The spray boom of a drone is a 20 mm tube in three lengths. Its two ends fold back by hand for transport. Each hinge is made of two pieces, and one design must serve as fixed and as moving half, left and right: 4,000 a year.

- Pivot: a vertical M6 bolt on the boom's axis. A disc spring presses the halves together with about 550 N.
- Between the halves lies a nylon washer, 20 mm across and 1 mm thick, centred on the boom's axis. Its friction must hold the wing where it is put.
- Each tube ends 17 mm from the pivot and is to be bonded.
- The wing must stop 3° forward of straight when spread, and after 93° of travel when folded back.
- A wing weighs about 0.4 kg, centred 0.22 m out. A hard landing doubles its weight.
- Chemical mist and mud.

In a hard landing the wing bends the hinge by 0.4 × 9.81 × 2 × 0.22 = 1.7 N m. The spring's 550 N at the washer's 10 mm radius resists up to 5.5 N m, so the halves do not tip apart.

Each piece is cut away to 0.5 mm above the boom's axis. Two of them, one turned over, then lap round the 1 mm washer with both tubes in line. The lap is 12.5 mm thick, with a 6.2 mm hole for the bolt.

The stops are part of the outline. A tooth beside the lap meets the other half when the wing is spread, and the flank meets it when folded, so no pins are needed.

Behind the lap a barrel, 25 mm across, holds the tube in a 20.2 mm bore, 31 mm deep, for a 0.1 mm glue line. Stops and bore must agree closely, so I mill the piece from square 6061-T6 bar and anodise it.

The part in FreeCAD (millimetres):

```python
"""Boom knuckle. Half of a wing hinge: two of them lap over a friction washer."""

import math
import FreeCAD as App
import Part
from FreeCAD import Vector

LEAD_IN = 0.6
WING_SWEEP = 3
HINGE_HALF, HINGE_BLOCK_END, HINGE_L, HINGE_R, HINGE_TOOTH_Y = 13, 24, 48, 12.5, 7
HINGE_FLOOR, HINGE_BORE, HINGE_HOLE_D, HINGE_WASHER = 17, 20.2, 6.2, (6.4, 20, 1)
X_AXIS = Vector(1, 0, 0)


def sin(degrees):
    return math.sin(math.radians(degrees))


def cos(degrees):
    return math.cos(math.radians(degrees))


def hinge_plan(end):
    """A knuckle's plan as far as x = end: its tooth meets the other knuckle when the wing is spread, its flank when it is folded."""
    tooth = [((y * sin(WING_SWEEP) - HINGE_HALF) / cos(WING_SWEEP), y) for y in (HINGE_HALF, HINGE_TOOTH_Y)]
    points = [(0, -HINGE_R), (4, -HINGE_HALF), (end, -HINGE_HALF), (end, HINGE_HALF), *tooth, (-HINGE_R, 0)]
    outline = Part.makePolygon([Vector(x, y, 0) for x, y in points])
    arc = Part.Arc(
        Vector(-HINGE_R, 0, 0),
        Vector(HINGE_R * cos(225), HINGE_R * sin(225), 0),
        Vector(0, -HINGE_R, 0),
    )
    return Part.Face(Part.Wire(outline.Edges + [arc.toShape()]))


plan = hinge_plan(HINGE_BLOCK_END).translated(Vector(0, 0, -HINGE_HALF))
knuckle = plan.extrude(Vector(0, 0, 2 * HINGE_HALF))
knuckle = knuckle.cut(Part.makeBox(
    2 * HINGE_HALF, 3 * HINGE_HALF, 2 * HINGE_HALF,
    Vector(-HINGE_HALF, -1.5 * HINGE_HALF, HINGE_WASHER[2] / 2 - 2 * HINGE_HALF),
))

socket = Part.makeCylinder(HINGE_R, HINGE_L - HINGE_BLOCK_END, Vector(HINGE_BLOCK_END, 0, 0), X_AXIS)
knuckle = knuckle.fuse(socket).removeSplitter()

bore = Part.makeCylinder(HINGE_BORE / 2, HINGE_L - HINGE_FLOOR, Vector(HINGE_FLOOR, 0, 0), X_AXIS)
lead_in = Part.makeCone(HINGE_BORE / 2, HINGE_BORE / 2 + LEAD_IN, LEAD_IN, Vector(HINGE_L - LEAD_IN, 0, 0), X_AXIS)
hole = Part.makeCylinder(HINGE_HOLE_D / 2, 4 * HINGE_HALF, Vector(0, 0, -2 * HINGE_HALF))

result = knuckle.cut(bore).cut(lead_in).cut(hole).removeSplitter()
Part.show(result)
```
